A code reader hangs beside a robot's gripper in a sheet hood that is held at the top. Its lower end would swing when the arm stops, so tie it to the gripper.

Datum: the tool axis where it meets the tool face; z is negative downward.

The gripper's flat side lies at x = −22, with two M4 threads at y = ±9, z = −74. The hood has a foot whose underside is at z = −93, between x = −25 and −37, with two M3 nuts at x = −30, y = ±14. Their screws come from below.

The gripper ends at z = −97 and fingers slide beneath, so nothing may reach lower. Reader and hood weigh under 250 g; count on five times that in a hard stop. It gets wiped with disinfectant. 500 a year.

The load is small: 0.25 × 9.81 × 5 = 12 N. An angle of 1.5 mm stainless steel carries it, stands up to disinfectant without paint, and needs only a laser cut and one bend.

One leg lies on the gripper's side and reaches up to z = −65, which leaves 9 mm above the M4 holes. The other points outward under the hood's foot. Its upper face is at z = −93, where the foot rests, and its lower face at −94.5, 2.5 mm above the gripper's end. The M3 screws must have button heads: these are 1.65 mm high and end at −96.15, while a cap head of 3 mm would reach 0.5 mm below the gripper.

The angle is 40 mm wide, so both pairs of holes have room. The holes are 4.5 and 3.4 mm, a little over their screws, and take up the tolerance of two bent parts. The free corners are rounded to 2 mm for the hands that wipe it.

The model, in CadQuery:

```python
"""Reader angle."""

import cadquery as cq

CLEARANCE = {2: 2.4, 2.5: 2.9, 3: 3.4, 4: 4.5, 5: 5.5, 6: 6.6, 8: 9}
GRIPPER_SECTION = (44, 54)
READER_AT = -60
PLATE = 1.5
MOUNT_WIDTH = 40
HOOD_SOLE = -93
HOOD_HOLES = (60, 28)
ANGLE_TOP, ANGLE_FOOT, ANGLE_SCREWS = -65, 14, ((-9, -74), (9, -74))
CORNER_R = 2

ANGLE_BACK = -(GRIPPER_SECTION[0] + PLATE) / 2
HOOD_SCREWS = [(READER_AT + HOOD_HOLES[0] / 2, y * HOOD_HOLES[1] / 2) for y in (1, -1)]

# The side view of the strip, bent to an inner radius of one thickness.
part = (
    cq.Workplane("XZ")
    .moveTo(ANGLE_BACK - ANGLE_FOOT, HOOD_SOLE - PLATE)
    .hLineTo(ANGLE_BACK + PLATE / 2 - 2 * PLATE)
    .tangentArcPoint((2 * PLATE, 2 * PLATE))
    .vLineTo(ANGLE_TOP)
    .hLine(-PLATE)
    .vLineTo(HOOD_SOLE + PLATE)
    .tangentArcPoint((-PLATE, -PLATE))
    .hLineTo(ANGLE_BACK - ANGLE_FOOT)
    .close()
    .extrude(MOUNT_WIDTH / 2, both=True)
)

# The corners of both ends are rounded.
part = part.edges("(|Z and <X) or (|X and >Z)").fillet(CORNER_R)

angle_holes = (
    cq.Workplane("YZ", origin=(ANGLE_BACK - PLATE / 2, 0, 0))
    .pushPoints(ANGLE_SCREWS)
    .circle(CLEARANCE[4] / 2)
    .extrude(PLATE)
)
hood_holes = (
    cq.Workplane("XY", origin=(0, 0, HOOD_SOLE - PLATE))
    .pushPoints(HOOD_SCREWS)
    .circle(CLEARANCE[3] / 2)
    .extrude(PLATE)
)

result = part.cut(angle_holes).cut(hood_holes)
```
